Each bow of a pool machine has an infrared eye that looks for walls under water. This piece lets the light through and keeps the water out. Depths are from the hull's outer face at the opening.
- Opening: 12.5 x 8.5 mm, corner radius 2.2 mm, running through to a flat seat inside. The seat leans by 0.6 degrees, the mould's draft: it is 3.6 mm deep at its top and 3.8 mm at its foot. The seat has room for 22 x 16 mm.
- Emitter and receiver sit side by side, 5.3 mm apart. A black shroud presses from behind at 5.0 mm depth. Its dividing wall, 1.2 mm thick and 5.7 mm high, reaches forward to 1.65 mm.
- Fitted from inside; about 30 mm under water, and proof to 1 m.
- Must pass infrared and look dark.
- Chlorine, sun, knocks.
- 40,000 a year.

Polycarbonate takes knocks, and can be dyed to pass infrared and look black. It must be a UV-stabilised grade, as the plain one yellows and crazes in the sun. A polished injection mould gives clear faces with no further work.

The window is a plug with a flange. The plug fills the opening with 0.1 mm of play on each side and ends level with the hull, so no dirt collects in a step. The flange, 21 x 15 x 1.2 mm, is bonded to the seat inside. Its front lies 3.8 mm deep, so the adhesive fills a gap that grows from almost nothing at the foot to 0.2 mm at the top. Outside water pushes the window inward, off its bond, but at 1 m that is only 10 kPa on the 12.3 x 8.3 mm face, about 1 N, and the shroud backs the flange.

A solid plug would be 5 mm thick and leave light free to cross from emitter to receiver. So it is hollowed from behind to a pane of 1.6 mm. The shroud's wall enters this hollow and stops 0.05 mm short of the pane, which leaves little stray light a path.

The model, in FreeCAD:

```python
"""Bow window. z = 0 is its face, and z points out of the bow. Its flange is bonded, and the shroud backs it."""

import math

import FreeCAD as App
import Part
from FreeCAD import Vector

WINDOW_SIZE = (12.5, 8.5)
WINDOW_CORNER = 2.2
WINDOW_DEEP, WINDOW_FLANGE, PANE_THICK = 3.8, (21, 15, 1.2), 1.6


def rounded_rectangle(width, height, radius, z):
    """A centred wire at height z."""
    x, y = width / 2, height / 2
    cx, cy = x - radius, y - radius
    up = Vector(0, 0, 1)
    return Part.Wire([
        Part.makeLine(Vector(-cx, -y, z), Vector(cx, -y, z)),
        Part.makeCircle(radius, Vector(cx, -cy, z), up, 270, 360),
        Part.makeLine(Vector(x, -cy, z), Vector(x, cy, z)),
        Part.makeCircle(radius, Vector(cx, cy, z), up, 0, 90),
        Part.makeLine(Vector(cx, y, z), Vector(-cx, y, z)),
        Part.makeCircle(radius, Vector(-cx, cy, z), up, 90, 180),
        Part.makeLine(Vector(-x, cy, z), Vector(-x, -cy, z)),
        Part.makeCircle(radius, Vector(-cx, -cy, z), up, 180, 270),
    ])


def drafted(width, height, radius, z, depth):
    """A rounded block from z down, which widens by 0.6 degrees a side."""
    grow = depth * math.tan(math.radians(0.6))
    top = rounded_rectangle(width, height, radius, z)
    bottom = rounded_rectangle(width + 2 * grow, height + 2 * grow, radius + grow, z - depth)
    return Part.makeLoft([top, bottom], True, True)


wide, high = WINDOW_SIZE
window = drafted(wide - 0.2, high - 0.2, WINDOW_CORNER - 0.1, 0, WINDOW_DEEP)
window = window.makeChamfer(0.3, [e for e in window.Edges if e.CenterOfMass.z > -0.01])

flange = Part.Face(rounded_rectangle(*WINDOW_FLANGE[:2], 2.5, -WINDOW_DEEP))
window = window.fuse(flange.extrude(Vector(0, 0, -WINDOW_FLANGE[2])))

window = window.cut(drafted(wide - 2.5, high - 2.5, 1, -PANE_THICK, WINDOW_DEEP))

result = window.removeSplitter()
Part.show(result)
```
